A T-handle, moulded over the head of an M8 screw, closes a handlebar clamp. Something must carry its thrust from the screw's head to the clamp. Datum: the clamp's outer face.

- Clamp: aluminium, with a 9 mm hole for the screw. It tilts by 3.5 degrees when it opens.
- A plastic cover hides the clamp. Its outer face is at 18.5 mm, with a 16 mm hole round the screw.
- The handle reaches 5 mm back from the screw's head toward the cover. Fingers need 10 mm behind it.
- Hand tightening gives about 3 kN.
- No plastic may lie in the path of this force, or the clamp will slacken.
- Partly visible, touched by damp hands. 10,000 a year.

The reach follows from the stack: 18.5 to the cover's face, 10 for fingers and 5 for the handle make 33.5. I choose 35, which leaves 11.5 mm behind the handle.

A plain steel tube does the job, 12 outside with a 1.8 wall. Its 8.4 bore slides over the M8 screw. The outside leaves 2 mm all round in the cover's hole, so it turns without rubbing.

Under 3 kN the tube's 58 mm2 sees 52 MPa. Its end covers the rim of the clamp's 9 mm hole with about 50 mm2, or 60 MPa on the aluminium, so it won't dig in. The screw's head sits directly on the other end, and the force stays in metal.

It is sawn from drawn mild steel tube, tumbled to take off the burrs, and zinc-plated against damp hands.

The part in OpenSCAD (millimetres):

```openscad
// Knob sleeve. The origin is at its middle: the clamp's outer face is at z = -17.5, the screw's head at z = 17.5.

$fn = 96;

KNOB_SLEEVE = 35;
KNOB_TUBE = [12, 1.8, KNOB_SLEEVE];  // diameter, wall, length

module pipe(d, wall, length) {
    linear_extrude(height = length, center = true)
        difference() {
            circle(d = d);
            circle(d = d - 2 * wall);
        }
}

pipe(KNOB_TUBE[0], KNOB_TUBE[1], KNOB_TUBE[2]);
```
